Each operator puts its own emblem on the front of its vans: a flat printed disc, 140 mm across and up to 2 mm thick. Design the base that carries it on the nose and shields its edge from wash brushes.

The nose there is a painted-look ASA shell, 3 mm thick, leaning back by 3° and curved across the van with a radius of 12 m. The shell must not be pierced, as electronics sit behind it. Keep the base under 10 mm high, since sensors look past it. It will see sun, stone chips, −30 to +60 °C and weekly washing, but no load worth counting. 300 a year.

A round dish suits a round emblem. Its floor is 3 mm thick, with a flat recess 142 mm across, and the rim stands another 3 mm higher, so even a 2 mm emblem lies below it and brushes slide over. The whole is 168 mm across and 6 mm high.

I mould it in ASA: it stands sunlight unpainted and grows and shrinks with the shell, which matters for a part held by adhesive alone. The small, shallow mould has no slides, and both sides of the rim slope, so the part releases easily.

The back is flat. Over 84 mm of radius the nose falls away by 84² / 24,000 = 0.3 mm, which the adhesive fills. The rim is solid and twice as thick as the floor, so a slight sink mark may show on it; I accept that to keep the back plain for bonding.

The model, in build123d:

```python
"""Badge plinth."""

from build123d import *

def outline(points, plane=Plane.XY, r=0):
    """A closed sketch through (u, v) or (u, v, corner radius)."""
    with BuildSketch(plane) as sketch:
        Polygon(*[p[:2] for p in points], align=None)
        radii = {p[:2]: p[2] if len(p) > 2 else r for p in points}
        for radius in sorted(set(radii.values()) - {0}):
            fillet([sketch.vertices().sort_by_distance(p)[0] for p in radii if radii[p] == radius], radius)
    return sketch.sketch


def turned(profile, place=Location(), mode=Mode.ADD):
    """Revolves (radius, z) about the z axis of place."""
    revolve(outline(profile, Plane.XZ).moved(place), Axis.Z.located(place), mode=mode)


BADGE_D = 168
BADGE = [(0, 0), (BADGE_D / 2, 0), (BADGE_D / 2 - 0.2, 3), (BADGE_D / 2 - 3, 6), (BADGE_D / 2 - 10, 6), (BADGE_D / 2 - 13, 3), (0, 3)]
profile = BADGE

with BuildPart() as part:
    turned(profile)

result = part.part
```
